This part pushes the oil in a lever-worked hand pump. It slides upright in a steel gland and is driven by a cross pin in the lever.

Datum: the gland's top face, lever fully down.
- The gland's bore is 11 mm and guides from 6.5 to 42 mm below the datum. An O-ring sits between 2 and 6.5 mm below.
- The chamber under it is 12 mm wide, with its floor 69 mm below.
- The 9.95 mm pin starts 12 mm above the datum and rises 21.3 mm. On its arc it strays up to 1.2 mm to either side of the plunger's axis.
- The lever's fork is 21.5 mm wide inside, and its bridge is 26 mm above the datum.
- At least 30 mm of guidance is needed over the whole stroke.
- Thrust 6.2 kN at the relief pressure of 65 MPa; the pin also pulls it up.
- 4,000 a year.

It slides under a seal and carries a rubbing pin, so it needs a hard, smooth skin on a tough core. I choose 16MnCr5: turned, slotted, case-hardened to 58 HRC, ground and hard-chromed.

The stem is 10.95 mm for the 11 mm bore. It reaches 65 mm below the gland's top with the lever down and 43.7 mm at full lift, so at least 35 mm of its full diameter stays in the guide. A 2 mm long taper at the tip leads it through the O-ring.

The head is 20 mm across, to fit the fork, and stays 2 mm above the gland. Its cross slot is 13.5 × 10.1 mm, so the pin can move 1.8 mm to either side where its arc needs 1.2 mm. The slot's closed top lets the pin lift the plunger.

Under the head a round 10.4 mm neck gives the grinding wheel room to run out. At 6.2 kN it sees 73 MPa of compression. The pin pushes up to 1.2 mm off the axis, and these 7.4 N m add 67 MPa of bending. The sum of 140 MPa is still well under the core's yield point.

The model, in CadQuery:

```python
"""Plunger, upright. z = 0 is its tip, 65 mm below the gland's top face with the lever down.

PIVOT_Z and PLUNGER_Z are heights in the pump, where the gland's top face is at 100.
"""

import cadquery as cq

PLAY = 0.05  # of pins and plunger in their reamed holes
PIVOT_Z = 122
DRIVE_Z = -10
PLUNGER_D, PLUNGER_Z, HEAD_D, HEAD_BELOW, HEAD_ABOVE, SLOT_W, SLOT_L = 11, 35, 20, 10, 9, 10.1, 13.5
SLOT_Z = PIVOT_Z + DRIVE_Z - PLUNGER_Z
NECK_D, NECK_R = 10.4, 1  # round grinding relief under the head
NECK_Z = SLOT_Z - HEAD_BELOW - NECK_R
PLUNGER_FORM = [
    (4.5, 0),
    ((PLUNGER_D - PLAY) / 2, 2),
    ((PLUNGER_D - PLAY) / 2, NECK_Z),
    (HEAD_D / 2, NECK_Z),
    (HEAD_D / 2, SLOT_Z + HEAD_ABOVE - 1.5),
    (HEAD_D / 2 - 1.5, SLOT_Z + HEAD_ABOVE),
]

neck = (
    cq.Workplane("XZ")
    .pushPoints([((NECK_D + HEAD_D) / 2, NECK_Z)])
    .slot2D(HEAD_D, 2 * NECK_R)
    .revolve(360, (0, 0, 0), (0, 1, 0))
)

# the slot takes up the drive pin's arc
slot = (
    cq.Workplane("XZ")
    .pushPoints([(0, SLOT_Z)])
    .slot2D(SLOT_L, SLOT_W)
    .extrude(HEAD_D, both=True)
)

plunger = (
    cq.Workplane("XZ")
    .polyline(PLUNGER_FORM + [(0, SLOT_Z + HEAD_ABOVE), (0, 0)])
    .close()
    .revolve(360, (0, 0, 0), (0, 1, 0))
    .cut(neck)
    .cut(slot)
)

result = plunger
```
